Inside an exoskeleton's knee, a 2 mm UHMWPE rope runs from a spring to the lower leg. It comes straight down the thigh strut and must be turned about 13° toward the next guide. Design the roller that turns it.

- It runs on a fixed, hardened 4 mm dowel (m6).
- The rope's centre line passes 5 mm from the dowel's axis.
- The roller stands in a slot 5.4 mm wide with round ends, which lie 8.2 mm above and below the axis at their deepest.
- The rope enters the slot through a 5 mm hole and leaves it through a 4 mm hole, both in line with its run.
- The rope pulls with up to 225 N when the knee is fully bent.
- One full bend draws 52 mm of rope past it, at walking pace or slower.
- No lubrication. Water and some grit get in.
- The rope must not be chafed or leave the roller when slack.
- Quantity: 200 a year.

The bend is slight, so the roller sees little of the rope's pull: 2 × 225 × sin 6.7° = 52 N. On a 4 mm pin, 5 mm long, that is 2.6 MPa, which plain acetal bears dry. No bush is needed, and acetal takes up hardly any water. I turn the roller from bar.

The rope's centre must run at 5 mm radius, so the groove's root is 8 mm in diameter. The groove is 2.4 mm wide with a round bottom, a little wider than the rope, so it neither pinches nor lets the rope flatten. It is 1.5 mm deep, which makes the rim 11 mm and leaves 2.7 mm to the slot's round ends in the middle, and about 1 mm at the roller's outer edges.

The width of 5 mm gives 0.2 mm on each side in the slot, too little for a slack rope to slip past, and leaves flanges of 1.3 mm. The rope stands 0.5 mm proud of the rim, so the flanges alone don't hold it when slack: the holes above and below keep it in front of the groove, and it drops back in as it tightens. The 4.1 mm bore has about 0.09 mm of play on the dowel.

CAD program (CadQuery, mm):

```python
"""Cord roller. The dowel's axis, level in the knee, is z here; the origin is the roller's middle."""

import cadquery as cq

SHEAVES = {"roller": (11, 8, (-5, -15)), "sheave": (14.5, 11, (-16.5, -57))}  # rim and root diameter, place in the knee (not used here); "sheave" is the next guide
SHEAVE_BORE = 4.1
SHEAVE_W = 5
SHEAVE_GROOVE = 2.4
kind = "roller"

rim, root, _ = SHEAVES[kind]
groove = (
    cq.Workplane("XZ")
    .moveTo(rim / 2, 0)
    .slot2D(rim - root, SHEAVE_GROOVE)
    .revolve(360, (0, 0, 0), (0, 1, 0))
)

result = (
    cq.Workplane("XZ")
    .moveTo(SHEAVE_BORE / 2, 0)
    .rect((rim - SHEAVE_BORE) / 2, SHEAVE_W, centered=(False, True))
    .revolve(360, (0, 0, 0), (0, 1, 0))
    .cut(groove)
)
```
